This clamp squeezes one side of an upright glass stack and hangs it from a cam. Datum: the stack's side edge, rear face, mid-height; x outward, y rearward.

- Stack 160 mm high, 6.75 to 7.5 mm thick; side arris 1 mm. Gel begins 20 mm in.
- Pressure bar on the glass: 4 mm thick, top edges rounded 1.5 mm. Two 4.5 mm pins at x -5, z ±56 have 6 mm heads, undersides 9 mm above the bar, and must keep it captive.
- Six M6 x 16 thumbscrews push the bar at x -5, 330 N each, for days.
- Cam nub, 7 mm, reaches in to x 3.3; it carries the clamp at z 70.3 with 85 N. A casting stand does the same at the foot, mirrored.
- Guides at y 6.15 and -22.15; leg face at x 6.5.
- Ends flush with the glass.
- Buffer at up to 1,000 V, 45 °C.
- 3,000 a year.

Metal is ruled out by the voltage in the buffer, and a lasting 2,000 N calls for a stiff, creep-resistant plastic. Glass-filled PBT is extruded as a C profile, sawn to 160 mm and milled, so no mould is needed.

The groove is 16 mm wide, room for a 7.5 mm stack, the 4 mm bar and 4.5 mm of opening. Jaws reach 12.5 mm in, short of the gel. Jaws and back are 6 mm: with screws 28 mm apart the back sees 330 x 8 / 168 = 16 MPa in bending plus 2 in tension. The groove's corners are rounded 1 and 1.5 mm.

The front jaw is faced so that the width is 28 mm, leaving 0.3 mm between the guides. Pin holes are 5 mm, counterbored 6.5 mm to half depth, so the heads catch when the groove has closed to 6 mm.

Cross channels 10 mm high and 3 mm deep take the cam at either end. They thin the back beside the end screws, which is the weakest place.

The part in CadQuery (millimetres):

```python
"""Clamp."""

import cadquery as cq

CAM_Z = -19
GLASS_H = 160
CLAMP_L = GLASS_H  # stood on a bench, clamps and glass come flush, which sets the gasket's squeeze
CLAMP_BACK, JAW_L, REAR_JAW, FRONT_JAW, THROAT = 6, 12.5, 6, 6, 16
CLAMP_W = REAR_JAW + THROAT + FRONT_JAW
CLAMP_END_R, CLAMP_EDGE_R, TIP_R = 2, 1.5, 1
SEAT_R, ROOT_R = 1, 1.5  # in the corners of the groove
CHANNEL_W, CHANNEL_DEPTH = 10, 3
SCREWS, SCREW_PITCH, SCREW_X = 6, 28, -5
PIN_HOLE = 5
PIN_PITCH = 4 * SCREW_PITCH
HEAD_BORE = 6.5
HEAD_DEPTH = 3
THREAD_D = 6
NUB_D = 7
NUB_FLAT = 0.25
THROW = 1.25
GASKET_T = 6.5
SQUEEZE = 1.7  # the cams' play takes 0.2 of it and the floor's give 0.2 to 0.55, which leaves 15 to 20%
GEL_Z = SQUEEZE - GASKET_T - GLASS_H / 2  # middle of the sandwich, from the trough's floor
LEDGE_Z = CAM_Z + THROW + NUB_D / 2 - NUB_FLAT - GEL_Z  # the face of the cam channel that hangs on the nub
SCREW_Z = [(k - (SCREWS - 1) / 2) * SCREW_PITCH for k in range(SCREWS)]


def clamp_section():
    """The clamp's profile. The glass lies on y = 0 with its edge at x = 0."""
    return (
        cq.Workplane("XY")
        .polyline([
            (-JAW_L, REAR_JAW),
            (-JAW_L, 0),
            (0, 0),
            (0, -THROAT),
            (-JAW_L, -THROAT),
            (-JAW_L, -THROAT - FRONT_JAW),
            (CLAMP_BACK, -THROAT - FRONT_JAW),
            (CLAMP_BACK, REAR_JAW),
        ])
        .close()
        .extrude(CLAMP_L, both=True)
        .edges("|Z and <X").fillet(TIP_R)
        .edges(cq.selectors.NearestToPointSelector((0, 0, 0))).fillet(SEAT_R)
        .edges(cq.selectors.NearestToPointSelector((0, -THROAT, 0))).fillet(ROOT_R)
    )


clamp = (
    cq.Workplane("XY", origin=(-JAW_L, -THROAT - FRONT_JAW, 0))
    .box(JAW_L + CLAMP_BACK, CLAMP_W, CLAMP_L, centered=(False, False, True))
    .edges("|X").fillet(CLAMP_END_R)
    .faces(">X").edges().fillet(CLAMP_EDGE_R)
    .intersect(clamp_section())
)

# cam channels: the upper one for the trough, the lower one for a casting stand
for z in (LEDGE_Z - CHANNEL_W / 2, CHANNEL_W / 2 - LEDGE_Z):
    clamp = clamp.cut(
        cq.Workplane("XY", origin=(CLAMP_BACK, 0, z)).box(2 * CHANNEL_DEPTH, 2 * CLAMP_W, CHANNEL_W)
    )

front = cq.Workplane("XZ", origin=(0, -THROAT - FRONT_JAW, 0))
result = (
    clamp.copyWorkplane(front)
    .pushPoints([(SCREW_X, z) for z in SCREW_Z])
    .hole(THREAD_D, FRONT_JAW)
    .copyWorkplane(front)
    .pushPoints([(SCREW_X, -PIN_PITCH / 2), (SCREW_X, PIN_PITCH / 2)])
    .cboreHole(PIN_HOLE, HEAD_BORE, HEAD_DEPTH, FRONT_JAW)
)
```
